The stick of a rock breaker has a tail that a hydraulic cylinder pushes and pulls. The pin there runs in two turned bosses, 66 outside, one on each side of the cylinder's eye, reaching from 36 to 95 from the middle. A tail plate holds each boss at 80 to 95. From 53.5 to 78.5 each boss has two flats, 3 deep, for the pin's M10 cross bolt, and these must stay clear. We need the inner support, from 38 outward.

Datum is the stick's pivot. The pin lies at (-340, 217). The nearest structure is the stick's end plate, a flat face at x -185 that runs from y 110 to 318. It can be welded.

The load on each support is 49 kN when the cylinder pushes and 30 kN when it pulls, at worst square to the line from pivot to pin. Dust, rain and vibration. 80 pieces a year.

The force reverses, so the boss needs a closed eye, and that eye stands 155 mm off the only face I can weld to. A flat lug does it, laser-cut from 15 mm S355.

Its outline is drawn tight round a 50 mm radius at the pin and a foot on the end plate from y 115 to 310, just inside the flat. The long foot matters. The part of the load along the face is 49 × 0.84 = 41 kN, which bends the root with 6.4 kN m. Over 15 × 195² / 6 that is 67 MPa, and the direct load adds 9.

The hole is 66.4, for a 66 boss with room to align it before welding. About 17 mm of plate remains round it. At 15 thick the lug ends at 53 from the middle, just short of the boss's flats, so a slim torch can still get into the 27 mm between it and the tail plate. The weld there stops at the flats, which leaves 150 mm of it round the boss.

The part in build123d (millimetres):

```python
"""Tail lug. X and Y are measured from the stick's pivot; z = 0 is the face that stands 38 from the middle."""

import math
from build123d import *

CROWD_END = (-340, 217)
WELD_GAP = 0.2
RING_OD = {40: 66, 50: 80, 55: 86}
LUG_T = 15
STICK_BOX = [(-185, 318), (-185, 97), (-18, -57), (90, -57), (230, 0)]  # from the back's top round the heel
TAIL_LUG_R = 50
TAIL_LUG_SPAN = (115, 310)
Z = Vector(0, 0, 1)


def xy(p):
    return Vector(*tuple(p)[:2])


def toward(angle, length=1):
    return Vector(math.cos(math.radians(angle)), math.sin(math.radians(angle))) * length


def heading(a, b):
    return math.degrees(math.atan2((xy(b) - xy(a)).Y, (xy(b) - xy(a)).X))


def tangent(a, b):
    """The straight between two circles (x, y, r); a positive radius is passed anticlockwise."""
    (p, r), (q, s) = [(xy(c), c[2] if len(c) > 2 else 0) for c in (a, b)]
    normal = toward(heading(p, q) - math.degrees(math.asin((s - r) / (q - p).length)) + 90)
    return p - normal * r, q - normal * s


def corner(p, r=0):
    return (p.X, p.Y, r)


def hull(circles):
    """A face drawn tight round circles (x, y, r), listed anticlockwise."""
    lines = [tangent(a, b) for a, b in zip(circles, circles[1:] + circles[:1])]
    edges = []
    for c, before, after in zip(circles, lines[-1:] + lines, lines):
        if c[2]:
            edges.append(Edge.make_tangent_arc(before[1], before[1] - before[0], after[0]))
        edges.append(Edge.make_line(*after))
    return Face(Wire(edges))


def plate(face, t, holes=()):
    """A cut plate on z = 0 with round holes (x, y, d)."""
    with BuildPart() as part:
        extrude(face, t, dir=Z)
        for x, y, d in holes:
            with Locations((x, y, t)):
                Hole(d / 2)
    return part.part


def eye_hole(p, d):
    return (xy(p).X, xy(p).Y, RING_OD[d] + 2 * WELD_GAP)


def lug(a, b, pin, r, d, t):
    """A lug that stands on the straight from a to b, left of it."""
    return plate(hull([corner(a), corner(b), (*pin, r)]), t, [eye_hole(pin, d)])


result = lug(*(Vector(STICK_BOX[0][0], y) for y in TAIL_LUG_SPAN), CROWD_END, TAIL_LUG_R, 40, LUG_T)
```
